- The front cover of an outdoor robot; it closes the front under the deck and carries three headlamps.
- Datum: x from the middle plane, y rearward from midway between the axles, z up from the floor.
- Frame: wall faces at x = ±101.5, ending at y = -166. M4 threads at y = -156, z = 192 and 214, screwed from the side.
- Blocks on those walls reach z = 184.
- Deck: underside at z = 228. Its front edge is at y = -220 out to x = ±94, then runs forward to -255 at ±113 and -259 at ±154. A notch goes back to y = -211; it is ±31 wide at the edge and ±28.5 at its end.
- Deck's sides: from x = ±154 flanks slope out and down to x = ±181, y = -186, z = 191. From there skirts fall to x = ±156, y = -134.5, z = 125. The cover's ends follow their front edges.
- Lamps at x = 0 and ±61.5, z = 208: boards 56 x 14 mm with holes 48 mm apart; lenses 59 x 10.5 mm in front.
- Tyres lie outboard of x = ±200.
- Sun, rain, -10 to 40 °C.
- 200 a year, and sister versions use the same cover for years.

Because sister versions share it, a mould pays for this wide, faceted shape with its lamp seats. ASA stands sun and rain. The wall is about 2.2 mm, and the whole form draws off to the front. The steps below the lamps are only 0.6 mm high, and the inside runs straight close behind them, so the wall there is 2 to 3 mm. With steps of 1.2 to 1.8 mm and the inside farther back, it would swell to 4 mm in the middle and 5 mm toward the ends, and would sink and cool slowly. The brow over the lamps carries a bar of blind vents. With a flat inside it would be 3.6 mm thick under the bar and 4.8 mm at the front edge, so it is hollowed there, to 2.2 mm below the bar's top and 2.2 mm behind the vents. Beside the bar the front edge is still 3.5 to 4 mm thick and may sink a little: the mould's core is down to 1.2 mm there, and can't reach farther forward.

Two webs run back from the shell and lie against the frame's walls. For the draft they thicken from 2.1 mm at their rear ends to 3.7 mm at the lamp wall. That is more than the wall itself, so expect a sink mark in front of each; a coarse grain on the faces that look forward makes it less plain. The roof over the lamps has under 2° of draft, where such a grain would scrape, so it stays smooth. Their lower edge is at z = 186.5, just above the blocks. The four screw holes lie across the mould's pull, so they are drilled afterwards in a jig, which saves two slides.

Each lamp has a slot of 38 x 6 mm for its light and two bosses behind. The bosses hold the board 5.7 mm off the wall and take tapping screws. The lens is glued on in front and covers the slot.

A tab in the middle rises through the deck's notch and fills it. Below the lamps the front falls in four steps to a chin that runs back under the body. Inside corners are rounded, 1.1 mm where hidden and 0.6 where seen, so the plastic flows and doesn't crack there. Small trim and low steps stay sharp, and so do the corners beside the tab and at the ends of the brow's hollow. Lifting the cover by the tab pulls open the corner under the tab's root, and a sharp one could start a crack there, so it has a radius of 0.6 mm.

CAD program (CadQuery, mm):

```python
"""Nose."""

import math
import cadquery as cq

SIDES = (1, -1)
Y = cq.Vector(0, 1, 0)
CLEAR = {3: 3.4, 4: 4.5, 5: 5.5}  # clearance holes by thread
SKIN_T = 1.52
WALL, DRAFT = 2.2, 0.0175  # of the moulded covers
INSIDE_R, SHOW_R = 1.1, 0.6  # of the mouldings' inside corners: half the wall where they are hidden; less on the show side
BLOCK_X, BLOCK_T = 120.5, 19  # outer face and thickness of a suspension block
TUB_X = BLOCK_X - BLOCK_T
TUB_Y = 166
COVER_SCREW_Y, COVER_SCREWS_Z = 156, (192, 214)  # of the nose
DECK_Z = 229.5
DECK_UNDER = DECK_Z - SKIN_T
COVER_TOP = DECK_UNDER - 0.4
BROW_Y, BROW_X, TAB_X, TAB_Y = -220, 94, 28, -211
WEB_T = 2.4
WEB_END = 148
NOSE_ROWS = [(66, BROW_Y - 0.5, -245, 214.5, -226, 202.5, -245, 197, -245, 178, -192, 150),
             (BROW_X, BROW_Y - 0.5, -245, 214.5, -226, 202.5, -245, 195, -240, 178, -190, 153),
             (113, -255.5, -259, 221, -230, 201, -248, 193, -236, 178, -187, 160),
             (137, -258, -262, 221, -239, 199, -253, 192, -233, 178, -187, 162)]
NOSE_STEPS, NOSE_VENTS, VENT_PITCH, NOSE_FINS = 4, 18, 6, (206.5, 211)
STEP_H = 0.6  # low, so that the wall stays within 2 to 3 mm before a straight inside
NOSE_KEEL = [(1, -244, 0.4), (22, -244, 0.4), (0.5, -200, 0.4), (1.6, -238, -1.8), (1.3, -220, -1.8)]  # one half, beside its slot: x, y, above the chin
BROW_PLATES = [(86, -229.5, 0.5, 0.5), (56, -232, 1.8, 1.3)]  # trim plate and bar of blind vents: half width, rear edge y, proud of the brow and of the lip
CHEEK = dict(horn=(152, -259.5, COVER_TOP), tip=(153.6, -264, 224.3), edge=(156, -263, 219), jaw=(147, -254, 192), ear=(175.6, -198.5, 194.2),
             bulge=(178.2, -188, 189.3), toe=(155, -138.5, 126.5), crease=(154.5, -192, 157.2),
             arch=(152.3, -192, 157.6), HORN=(151.3, -260.3, 224), EDGE=(154.2, -258.4, 218.6), JAW=(146, -249.6, 192), EAR=(173.2, -198, 193.6),
             BULGE=(175.7, -187.5, 189.3), TOE=(152.7, -138.3, 127.3), ARCH=(152, -186, 157))
LAMP_SCREW_X = 24
LAMP_GAP = 5.7
LAMP_PITCH = 61.5
LAMP_Z = 208.2


def both_sides(half):
    """A whole outline from its +x half."""
    return [*half, *[(-p[0], *p[1:]) for p in reversed(half)]]


def mirrored(point):
    return cq.Vector(-point.x, point.y, point.z)


def total(vectors):
    return sum(vectors, cq.Vector(0, 0, 0))


def prism(points, plane, start, end):
    return cq.Workplane(plane).workplane(offset=start).polyline(points).close().extrude(end - start)


def facet(points):
    return cq.Face.makeFromWires(cq.Wire.makePolygon(points, close=True))


def closed(faces):
    return cq.Solid.makeSolid(cq.Shell.makeShell(faces)).fix()


def sewn(triangles):
    return closed([facet(t) for t in triangles]).clean()


def hull(points):
    """The faceted lump that the points span."""
    points = [cq.Vector(*p) for p in points]
    seen, faces = [], []
    for i, a in enumerate(points):
        for j, b in enumerate(points[:i]):
            for c in points[:j]:
                normal = (b - a).cross(c - a)
                if normal.Length < 1e-6:
                    continue
                normal = normal.normalized()
                heights = [(p - a).dot(normal) for p in points]
                if min(heights) > -1e-6 or max(heights) < 1e-6:
                    normal = normal * (1 if min(heights) > -1e-6 else -1)
                    if all((normal - n).Length > 1e-6 for n in seen):
                        seen.append(normal)
                        flat = [p for p, height in zip(points, heights) if abs(height) < 1e-6]
                        centre = total(flat) * (1 / len(flat))
                        u = (flat[0] - centre).normalized()
                        v = normal.cross(u)
                        flat.sort(key=lambda p: math.atan2((p - centre).dot(v), (p - centre).dot(u)))
                        faces.append(facet(flat))
    return closed(faces)


def fans(points, facets):
    """Triangles from named corners; each facet is a fan of names."""
    return [[cq.Vector(points[name]) for name in (f[0], b, c)] for f in map(str.split, facets) for b, c in zip(f[1:], f[2:])]


def strip(left, right):
    """Triangles between two chains of corners; every crease falls outward."""
    return [t for a, b, c, d in zip(left, left[1:], right[1:], right) for t in (([a, b, c], [a, c, d]) if a.z > b.z else ([a, b, d], [b, c, d]))]


def thickened(triangles, inward):
    """The wall behind a faceted face."""
    edges = [(t[k], t[(k + 1) % 3]) for t in triangles for k in range(3)]
    names = [frozenset((a.toTuple(), b.toTuple())) for a, b in edges]
    uses = {}
    for name in names:
        uses[name] = uses.get(name, 0) + 1
    rim = [[a, b, b + inward, a + inward] for (a, b), name in zip(edges, names) if uses[name] == 1]
    return sewn([*triangles, *([p + inward for p in t] for t in triangles), *rim])


def with_mirror(triangles):
    return [*triangles, *([mirrored(p) for p in t] for t in triangles)]


def across(chains):
    """The facets of a symmetric cover, from the chains of corners of its +x half."""
    middle = [[a, b, mirrored(b), mirrored(a)] for a, b in zip(chains[0], chains[0][1:])]
    return [t for a, b, c, d in middle for t in ([a, b, c], [a, c, d])] + with_mirror([t for left, right in zip(chains, chains[1:]) for t in strip(left, right)])


def inside_corners(solid, least=50):
    """The straight edges in which two faces meet at a hollow turn of so many degrees: start, end, left face and right face."""
    by_edge, corners = {}, []
    for face in solid.Faces():
        for edge in face.Edges():
            if edge.geomType() == "LINE":
                by_edge.setdefault((edge.startPoint().toTuple(), edge.endPoint().toTuple()), []).append(face)
    for ends, faces in by_edge.items():
        start, end = (cq.Vector(*p) for p in ends)
        first, second = faces[0], faces[-1]
        left, right = first.normalAt(), second.normalAt()
        if left.getAngle(right) > math.radians(least):
            beside = (start + end) * 0.5 + (right - left * right.dot(left)).normalized() * 0.01
            if first.distance(cq.Vertex.makeVertex(*beside.toTuple())) < 1e-5:
                if left.cross(right).dot(end - start) <= 0:
                    first, second = second, first
                corners.append((start, end, first, second))
    return corners


class Corner:
    """An inside corner that is to be rounded; left and right are the normals of its walls."""

    def __init__(self, start, end, left, right, radius):
        self.start, self.end, self.left, self.right, self.radius = start, end, left, right, radius

    def ends(self):
        return self.start, self.end

    def reversed(self):
        return Corner(self.end, self.start, self.right, self.left, self.radius)

    def along(self):
        return (self.end - self.start).normalized()

    def out(self):
        return (self.left + self.right).normalized()


def wall_corners(solid, pull):
    """The corners between walls, each with the radius that its narrower face has room for. Low steps and trim stay crisp."""
    corners = []
    for start, end, *faces in inside_corners(solid):
        middle, along = (start + end) * 0.5, (end - start).normalized()
        left, right = (face.normalAt() for face in faces)
        shows = (left + right).dot(pull) > 0
        width = min(max((cq.Vector(*v.toTuple()) - middle).cross(along).Length for v in face.Vertices()) for face in faces)
        backed = all(solid.isInside(middle + (m - n * m.dot(n)).normalized() * 2 - n * 0.4) for n, m in ((left, right), (right, left)))
        if (backed and left.dot(pull) * right.dot(pull) > -1e-6 and (end - start).Length > (5 if width < 3 else 2.5)
                and width > (WALL if shows else 1)):
            room = 0.45 * width / math.tan(left.getAngle(right) / 2)
            corners.append(Corner(start, end, left, right, min(room, SHOW_R if shows else INSIDE_R)))
    return corners


def corner_runs(corners):
    """Corners that follow each other, in rows; a row ends where it branches or doubles back. Short ones are left out."""
    left, runs = list(corners), []
    while left:
        run = [left.pop()]
        for _ in range(2):
            while len(met := [c for c in corners if run[-1].end in c.ends() and run[-1].start not in c.ends()]) == 1 and met[0] in left:
                after = met[0] if met[0].start == run[-1].end else met[0].reversed()
                if after.along().getAngle(run[-1].along()) > math.radians(115):
                    break
                left.remove(met[0])
                run.append(after)
            run = [corner.reversed() for corner in reversed(run)]
        runs.append(run)
    return [run for run in runs if sum((c.end - c.start).Length for c in run) > 8]


def fillet_section(solid, at, corners, part=1):
    """A fillet's outline in the plane that halves the turn from one corner to the next. Its lips lie in the walls; it shrinks where a facet runs out."""
    mitre, radius, arcs = total(c.along() for c in corners), part * min(c.radius for c in corners), []
    for c in corners:
        centre = (c.left + c.right) * (radius / (1 + c.left.dot(c.right)))
        points = [centre - c.left * radius, centre - c.out() * radius, centre - c.right * radius, c.out() * (-0.7 * part)]
        arcs.append([at + p - c.along() * (p.dot(mitre) / c.along().dot(mitre)) for p in points])
    first, middle, last, back = (total(points) * (1 / len(points)) for points in zip(*arcs))

    def sunk(lip, walls):
        inward = total(walls).normalized() * -1
        lip = lip + inward * max((at - lip).dot(wall) / inward.dot(wall) for wall in walls)
        return lip + inward * next((depth for depth in (0.04, 0.08) if solid.isInside(lip + inward * (depth - 0.02))), 0.12)

    first, last = sunk(first, [c.left for c in corners]), sunk(last, [c.right for c in corners])
    if part > 0.3 and not (solid.isInside(first) and solid.isInside(last)):
        return fillet_section(solid, at, corners, part * 0.7)
    return [cq.Edge.makeThreePointArc(first, middle, last), cq.Edge.makeLine(last, back), cq.Edge.makeLine(back, first)]


def ruled(sections):
    """A loft in which each edge of a section runs straight to its like in the next."""
    sides = [cq.Face.makeRuledSurface(a, b) for before, after in zip(sections, sections[1:]) for a, b in zip(before, after)]
    ends = [cq.Face.makeFromWires(cq.Wire.assembleEdges(section)) for section in (sections[0], sections[-1])]
    return closed([ends[0], *sides, ends[1]])


def inside_fillets(solid, corners, pull):
    """The fillets of a faceted moulding, lofted from facet to facet. They run out at both ends; where that would be an undercut, gently or into the next wall."""
    def run_out(c, end, way):
        onward, length = c.along() * -way, (c.end - c.start).Length
        deep = c.out().dot(pull) * (c.out() + onward * 0.5).dot(pull) < 0
        if deep and solid.isInside(end + onward * 1.2 + c.out() * 0.5):
            return [fillet_section(solid, end + onward * 1.2, [c])]
        tip, full = (end - onward * back for back in (min(1, length / 9), length / 3 if deep else min(3, length / 3)))
        return [fillet_section(solid, tip - c.out() * 0.3, [c], 1 / 5), fillet_section(solid, full, [c])][::way]

    return [ruled([*run_out(run[0], run[0].start, 1), *(fillet_section(solid, pair[0].end, pair) for pair in zip(run, run[1:])),
                   *run_out(run[-1], run[-1].end, -1)]) for run in corner_runs(corners)]


def filleted(shell, ribs, pull):
    """A moulding's shell with its ribs, rounded in the shell's creases and along the ribs' roots."""
    whole = shell.fuse(*ribs).clean()
    roots = [c for c in wall_corners(whole, pull) if any(rib.isInside((c.start + c.end) * 0.5) for rib in ribs)]
    return whole.fuse(*inside_fillets(shell, wall_corners(shell, pull), pull), *inside_fillets(whole, roots, pull))


def lamp_places():
    """Each lamp's frame on the outside of its wall, with z pointing in: three in the nose."""
    return [cq.Location(cq.Plane((k * LAMP_PITCH, NOSE_ROWS[0][4], LAMP_Z), (1, 0, 0), (0, 1, 0))) for k in (-1, 0, 1)]


def lamp_seat():
    """What a lamp adds to its wall, and what it cuts away."""
    root, foot, floor = 3.2, 3.4 + INSIDE_R, WALL - 0.02
    boss = (
        cq.Workplane("XZ")
        .polyline([(0, 1), (foot, 1), (foot, floor), (root, floor), (3, WALL + LAMP_GAP), (0, WALL + LAMP_GAP)])
        .close()
        .revolve(360, (0, 0, 0), (0, 1, 0))
        .edges("%CIRCLE")
        .edges(cq.selectors.RadiusNthSelector(1))
        .fillet(INSIDE_R)
    )
    bosses = [boss.translate((s * LAMP_SCREW_X, 0, 0)).val() for s in SIDES]
    cuts = [cq.Solid.makeBox(38, 6, WALL + 2, cq.Vector(-19, -3, -1)),
            *(cq.Solid.makeCylinder(2.3 / 2, WALL + LAMP_GAP - 1, cq.Vector(s * LAMP_SCREW_X, 0, 1)) for s in SIDES)]
    return cq.Compound.makeCompound(bosses), cq.Compound.makeCompound(cuts)


def rib(xs, zs, root, tip, draft=DRAFT):
    """A bar along y whose four sides lean in from its root to its tip."""
    inward = draft * abs(tip - root)
    return hull([(x + dx * lean_in, y, z + dz * lean_in) for y, lean_in in ((root, 0), (tip, inward)) for x, dx in zip(sorted(xs), SIDES)
                 for z, dz in zip(sorted(zs), SIDES)])


def web(side, room):
    """It lies against the frame's wall (TUB_X), and clears the suspension block."""
    draft, y, top = 0.01, COVER_SCREW_Y, COVER_SCREWS_Z[1] + 5
    plan = [(side * (TUB_X + draft * (TUB_Y - WEB_END)), -WEB_END), (side * (TUB_X - draft * 100), -(TUB_Y + 100)),
            (side * (TUB_X + WEB_T + draft * (TUB_Y + 100 - y)), -(TUB_Y + 100)), (side * (TUB_X + WEB_T - draft * (y - WEB_END)), -WEB_END)]
    outline = [(-WEB_END, 186.5), (-176, 186), (-190, 164), (-260, 160), (-260, top + 1.6), (-WEB_END, top)]
    return prism(plan, "XY", 150, 230).intersect(prism(outline, "YZ", -2 * TUB_X, 2 * TUB_X)).intersect(room).val()


def web_holes():
    return [cq.Solid.makeCylinder(CLEAR[4] / 2, WEB_T + 2, cq.Vector(side * (TUB_X - 1), -COVER_SCREW_Y, z), cq.Vector(side, 0, 0))
            for side in SIDES for z in COVER_SCREWS_Z]


def nose_section(row):
    """The corners of the outside from the deck down, then in capitals those of the inside going up again."""
    x, top, lip_y, lip_z, back, floor, sill_y, sill_z, chin_y, chin_z, rear_y, rear_z = row
    run, drop, tip = (sill_y - back) / NOSE_STEPS, (sill_z - floor) / NOSE_STEPS, min(top + 0.3, lip_y + 3.5)
    corners = dict(top=(top, COVER_TOP), brow=(lip_y, lip_z + 4), lip=(lip_y, lip_z), roof=(back, lip_z - 0.6), floor=(back, floor))
    for k in range(1, NOSE_STEPS + 1):
        corners |= {f"tread{k}": (back + run * k, floor + drop * k + STEP_H), f"riser{k}": (back + run * k, floor + drop * k)}
    corners |= dict(chin=(chin_y, chin_z), rear=(rear_y, rear_z), REAR=(rear_y + 0.8, rear_z + 2.1), CHIN=(chin_y + WALL, chin_z + 1.4),
                    SILL=(sill_y + WALL + (chin_y - sill_y) / 10, sill_z - 1.5 + (chin_y - sill_y) / 14),
                    FLOOR=(back + WALL, floor - 1.4), ROOF=(back + WALL, lip_z + 1.6), LIP=(tip, lip_z + 2.1), BROW=(tip, lip_z + 3.3),
                    TOP=(top + 0.6, COVER_TOP - 2.3))
    return {name: cq.Vector(x, *p) for name, p in corners.items()}


def between_corners(section, start, end, y, above):
    """(y, z) of a point of the nose's middle, above the facet between two corners."""
    a, b = section[start], section[end]
    return y, a.z + (b.z - a.z) * (y - a.y) / (b.y - a.y) + above


def nose_moulding():
    """Its cavity draws off to the front."""
    sections = [nose_section(row) for row in NOSE_ROWS]
    steps, sill = " ".join(name for name in sections[0] if name[-1].isdigit()), f"riser{NOSE_STEPS}"
    outside = ["horn top brow tip", "tip brow lip edge", "edge lip roof floor jaw", f"jaw floor {steps}", f"jaw {sill} chin arch crease", "arch chin rear",
               "ear horn tip edge jaw", "jaw crease bulge ear", "crease toe bulge"]
    inside = ["HORN TOP BROW LIP ROOF EDGE", "EDGE ROOF FLOOR JAW", "JAW FLOOR SILL CHIN ARCH", "ARCH CHIN REAR", "EAR HORN EDGE JAW", "JAW ARCH BULGE EAR",
              "ARCH TOE BULGE"]
    rim = ["top horn HORN TOP", "horn ear EAR HORN", "ear bulge BULGE EAR", "bulge toe TOE BULGE", "ARCH TOE toe crease arch", "ARCH arch rear REAR"]
    end = fans({**sections[-1], **CHEEK}, outside + inside + rim)
    room = thickened(across([[p + Y for name, p in section.items() if name.islower()] for section in sections[1:3]]), Y * 150)
    lip_y, lip_z, back, floor, sill_y = NOSE_ROWS[0][2:7]
    back_wall = [(BROW_X + 1, back), *((row[0], row[4]) for row in NOSE_ROWS[2:])]
    fins = [hull([(side * (x + inward * dx), y + dy, z + dz * half) for (x, y), inward in zip(ends, SIDES) for dx, dy, half in ((0.5, 1, 0.7), (0.8, -5, 0.55))
                  for dz in SIDES]) for side in SIDES for z in NOSE_FINS for ends in zip(back_wall, back_wall[1:])]  # beside the lamps

    shell = sewn(across([[*section.values(), section["top"]] for section in sections]) + with_mirror(end))
    nose = cq.Workplane(obj=filleted(shell, [*fins, *(web(side, room) for side in SIDES)], Y * -1))

    tab = [(BROW_Y - 6.5, 224.4), (BROW_Y - 2.5, 230.6), (TAB_Y - 0.5, 231), (TAB_Y - 0.5, 228.8), (BROW_Y - 0.5, 228.4), (BROW_Y - 0.5, COVER_TOP),
           (BROW_Y - 1.5, 226)]
    nose = nose.union(
        prism(tab, "YZ", -40, 40)
        .edges(cq.selectors.NearestToPointSelector((0, BROW_Y - 0.5, 228.4)))
        .fillet(SHOW_R)  # under its root, which lifting pulls open
        .intersect(prism(both_sides([(TAB_X + 1, BROW_Y - 8), (TAB_X + 2, BROW_Y - 0.2), (TAB_X - 1, TAB_Y)]), "XY", 220, 235))
    )
    nose = nose.union(prism(both_sides([(53, 179.5), (64, 187.5), (55, 195.5)]), "XZ", -sill_y - 1, 1.2 - sill_y))  # badge

    def brow(y, above):
        return between_corners(sections[0], "top", "brow", y, above)

    def chin(y, above):
        return between_corners(sections[0], "chin", "rear", y, above)

    for x, y, up, out in BROW_PLATES:
        plate = [brow(y + 1, -0.3), brow(y - 3.5 * up, up), brow(lip_y - out, up), (lip_y - out, lip_z + 0.5), (lip_y + 1, lip_z + 0.4), brow(lip_y + 1, -0.5)]
        nose = nose.union(prism(plate, "YZ", -x, x).intersect(prism(both_sides([(x - 1, lip_y - 3), (x, y + 2)]), "XY", 200, 235)))

    # The hollow under the vent bar leaves one wall below its top and behind its vents, and opens to the rear
    hollow = [brow(-229, -3.2), brow(-238.3, -0.55), brow(lip_y + 2.9, -0.55), (lip_y + 2.9, lip_z + 2.3), (-229, lip_z + 2.1)]
    nose = nose.cut(
        prism(hollow, "YZ", -60, 60)
        .edges("|X")
        .fillet(INSIDE_R)
        .intersect(prism(both_sides([(53, lip_y), (53.6, -228)]), "XY", 200, 235))
    )
    for side in SIDES:
        nose = nose.union(hull([(side * x, *chin(y, above)) for x, y, above in NOSE_KEEL]))
        nose = nose.union(rib((side * (LAMP_PITCH / 2 - 0.9), side * (LAMP_PITCH / 2 + 0.9)), (floor - 1, lip_z + 0.5), back + 1, back - 4))  # bars between the lamps

    bosses, cuts = lamp_seat()
    for place in lamp_places():
        nose = nose.union(bosses.moved(place)).cut(cuts.moved(place))

    vents = (
        cq.Workplane("XY", origin=(0, lip_y - BROW_PLATES[1][3], lip_z + 2.8))
        .rarray(VENT_PITCH, 1, NOSE_VENTS, 1)
        .box(4, 4, 2.6)
    )
    return nose.cut(vents)


nose = nose_moulding()
for hole in web_holes():
    nose = nose.cut(hole)

result = nose
```
